- Half of a toy robot's upper arm. The arm splits into an outer and an inner side, and one part should serve both sides and both arms.
- Datum: shoulder hinge, which runs front to back (x); y up the arm, seam plane at z = 0.
- Shoulder drum: 22.2 mm across and 17.6 mm long on the hinge; the arm turns 72° about it.
- Two caps, front and back, hold the arm. Each has a 9.35 mm journal on the hinge and a 4.4 × 2 mm lug 8.3 mm below it. There is 1.7 mm between drum end and cap, and 13.4 mm between the cap's side ribs.
- Elbow piece: a stem 9 mm wide in x at its inner face, 8.75 mm at its outer face, and 10.4 mm in z that rises to y = −15.5. It has side grooves 0.85 mm deep from y = −19.9 to −18.5.
- A collar meets the arm's lower end at y = −23.2.
- Elbow torque 0.23 N m; five thin wires run through.
- 120,000 a year.

The arm has to hold a drum above and a stem below. Two halves closed round the stem trap it; the drum can still lift out upward until the caps' journals are pushed into it. Each half is symmetrical front to back, so turned about it fits the other side, and one tool makes all four. It is moulded in ABS with 1.5 mm walls, and the halves are cemented.

Two tongues, 1.3 mm thick, reach up in the gap between drum and caps with 0.3 mm to the drum. Their half-round eyes close on the journals, and slots beside them take the caps' lugs.

The end wall and two bulkheads grip the stem. The lower bulkhead has a narrower opening and enters the stem's grooves, so the elbow can't be pulled out. End wall and upper bulkhead are about 6 mm apart, so the elbow's torque bears on each with 230 N mm / 6 mm = 38 N. The openings in end wall and upper bulkhead narrow to 8.92 mm. That is 0.08 mm tight on the stem's inner face, which removes play when the halves are pressed together; in the outer half they clear the stem by 0.17 mm.

The part in build123d (millimetres):

```python
"""Upper arm half. Outer and inner halves are alike. Their tongues close round the caps' journals, and their end wall and two bulkheads on the elbow link's stem."""

import math
from bisect import bisect
from itertools import accumulate
from build123d import *

CENTRE = (0, 0)
UPRIGHT = Rot(X=-90)  # turns z to +y, and y to -z


def oblong(x0, x1, y0, y1, r=0):
    (x0, x1), (y0, y1) = sorted((x0, x1)), sorted((y0, y1))
    return [(x0, y0, r), (x1, y0, r), (x1, y1, r), (x0, y1, r)]


def paired(half):
    """The right half of an outline, from the bottom up, with its mirror image."""
    return half + [(-x, y, r) for x, y, r in reversed(half) if x]


SHELL_DRAFT = 1
RIB_DRAFT = 0.7
POD_LEAN = 0.04
ARM_WALL = 1.5
RIB = 1.2
RUN = 0.15  # play a side round the caps' lugs
GRIP = 0.04  # by how much a light press is tight
DRUM_R = 11.1
JOURNAL_D = 9.4
STOP_LUG = oblong(-2.2, 2.2, -9.3, -7.3, 0.5)
UPPER_TOP = -8.4
UPPER_END = -23.2
UPPER_HALF = 10.3
UPPER_RIM = paired([(10.1, UPPER_END, 0.4), (10.7, UPPER_TOP, 0.8)])
UPPER_CROWN = paired([(3, UPPER_END + 0.1, 0.4), (3.4, UPPER_TOP - 0.2, 0.8)])
TONGUE_HALF, TONGUE_FACES = 6.7, (9.1, 10.4)  # under the caps
KEY_RIB, TOP_RIB, STEM_KEY = -19.8, -16.9, 0.8  # bulkheads that grip the elbow link's stem; the lower one keys into it
ELBOW_HALF = 5.2
STEM_HALF = 4.5


def inset(corners, by):
    """Corners (x, y, radius), counter-clockwise, with every side moved inward."""
    out = []
    for a, b, c in zip(corners[-1:] + corners[:-1], corners, corners[1:] + corners[:1]):
        p, q = Vector(b[0] - a[0], b[1] - a[1]).normalized(), Vector(c[0] - b[0], c[1] - b[1]).normalized()
        move = Vector(-p.Y - q.Y, p.X + q.X) * (by / (1 + p.dot(q)))
        out.append((b[0] + move.X, b[1] + move.Y, b[2] and max(b[2] - by * math.copysign(1, p.cross(q).Z), 0.3)))
    return out


def outline(corners):
    """A closed wire of lines and tangent arcs."""
    turns = []
    for a, b, c in zip(corners[-1:] + corners[:-1], corners, corners[1:] + corners[:1]):
        p, q = Vector(b[0] - a[0], b[1] - a[1]), Vector(c[0] - b[0], c[1] - b[1])
        turns.append((Vector(*b[:2]), p.normalized(), q.normalized(), p.length, b[2] * math.tan(math.radians(p.get_angle(q)) / 2)))
    room = [min(1, 0.97 * t[3] / max(s[4] + t[4], 1e-9)) for s, t in zip(turns[-1:] + turns[:-1], turns)]
    ends, edges = [], []
    for k, (at, p, q, _, tangent) in enumerate(turns):
        reach = tangent * min(room[k], room[(k + 1) % len(room)])
        ends.append((at - p * reach, at + q * reach, p))
    for (a, b, way), following in zip(ends, ends[1:] + ends[:1]):
        edges += ([Edge.make_tangent_arc(a, way, b)] if a != b else []) + [Edge.make_line(b, following[0])]
    return Wire(edges)


def slab(corners, z0, z1, draft=RIB_DRAFT):
    """The outline at z0, which grows by the draft toward z1."""
    if not draft:
        return Solid.extrude(Face(Pos(Z=z0) * outline(corners)), (0, 0, z1 - z0))
    grown = inset(corners, -abs(z1 - z0) * math.tan(math.radians(draft)))
    return Solid.make_loft([Pos(Z=z0) * outline(corners), Pos(Z=z1) * outline(grown)], ruled=True)


def post(at, d, z0, z1, draft=RIB_DRAFT):
    """A round of diameter d at z0, which grows by the draft toward z1."""
    base = Plane((*at, z0), x_dir=(0.6, 0.8, 0), z_dir=(0, 0, z1 - z0))
    if not draft:
        return Solid.make_cylinder(d / 2, abs(z1 - z0), base)
    return Solid.make_cone(d / 2, d / 2 + abs(z1 - z0) * math.tan(math.radians(draft)), abs(z1 - z0), base)


def quarter(full, steps, last=1.0):
    """Points (inward, upward) at even steps along a quarter of a superellipse; full: its two exponents."""
    angles = (math.pi / 2 * (k / 400) ** 2 * (3 - k / 200) for k in range(400))
    fine = [(1 - math.cos(t) ** (2 / full[0]), math.sin(t) ** (2 / full[1])) for t in angles] + [(1, 1)]
    fine = [p for p in fine if p[0] <= last]
    run = [0, *accumulate(math.dist(a, b) for a, b in zip(fine, fine[1:]))]
    spots = [(min(bisect(run, s := run[-1] * k / steps), len(run) - 1), s) for k in range(steps + 1)]
    return [tuple(a + (b - a) * (s - run[i - 1]) / (run[i] - run[i - 1]) for a, b in zip(fine[i - 1], fine[i])) for i, s in spots]


def pod(rim, crown, height, wall=0.0, slope=0.0, full=(2, 4), open_by=0.0):
    """A half shell's body, lofted from its rim on z = 0 to its flat crown at height (negative: below). slope: how the crown rises along y.
    With wall: the room inside it, whose lowest side runs out by open_by."""
    side, sections, lowest = math.copysign(1, height), [], [min(p[1] for p in c) for c in (rim, crown)]
    rim, crown = ([(x, y - open_by * (was[1] == low), r) for (x, y, r), was in zip(inset(c, by), c)]
                  for c, by, low in zip((rim, crown), (wall, 0.35 * wall), lowest))
    for inward, upward in quarter(full, 12, 0.97):
        f = (1 - POD_LEAN) * inward + POD_LEAN * upward
        level = [tuple(a + (b - a) * f for a, b in zip(p, q)) for p, q in zip(rim, crown)]
        sections.append(Pos(Z=side * (abs(height) - wall) * upward) * Rot(X=side * slope * upward) * outline(inset(level, abs(height) * upward * math.tan(math.radians(SHELL_DRAFT)))))
    return Solid.make_loft(sections)


def along_x(shape):
    return Rot(Y=90) * shape


def upper_body(wall=0.0):
    """With wall: the room inside, which is open toward the drum."""
    rim, crown = ([(x, y + wall * (2.5 if y > UPPER_END + 1 else lift), r) for x, y, r in c] for c, lift in ((UPPER_RIM, 0), (UPPER_CROWN, 0.7)))
    return pod(rim, crown, UPPER_HALF, wall, full=(2, 2.8))


def between(half_width):
    """What lies between two faces of the tongues, which lean with the draft."""
    return UPRIGHT * slab(paired([(half_width - 0.15, -12, 0), (half_width, 0, 0)]), -14, 14, 0)


def stem_notch(half, y0, y1):
    return slab(oblong(-half, half, y0, y1), ELBOW_HALF, 0)


def upper_openings():
    """The drum's room, the eyes for the caps' journals and stop lugs, and the way of the elbow link's stem."""
    return [along_x(post(CENTRE, 2 * DRUM_R + 0.6, -12, 12, 0)) & between(TONGUE_FACES[0]), along_x(post(CENTRE, JOURNAL_D + 0.2, -12, 12, 0)),
            along_x(slab(inset(STOP_LUG, -RUN), -12, 12, 0)), stem_notch(STEM_HALF - GRIP, UPPER_END - 3, UPPER_END + 2.5)]


tongue = along_x(slab([(-TONGUE_HALF, -9, 0), (TONGUE_HALF, -9, 0), (TONGUE_HALF, TONGUE_HALF, 3), (-TONGUE_HALF, TONGUE_HALF, 3)], -12, 12, 0))
bulkheads = [slab(oblong(-12, 12, y, y + RIB), 0, 12) - stem_notch(half, y - 1, y + 2) for y, half in ((KEY_RIB, STEM_HALF - STEM_KEY), (TOP_RIB, STEM_HALF - GRIP))]
with BuildPart() as half:
    add(upper_body())
    add(upper_body(ARM_WALL).cut(*bulkheads), mode=Mode.SUBTRACT)
    add(tongue & between(TONGUE_FACES[1]))
    add(upper_openings(), mode=Mode.SUBTRACT)

result = half.part
```
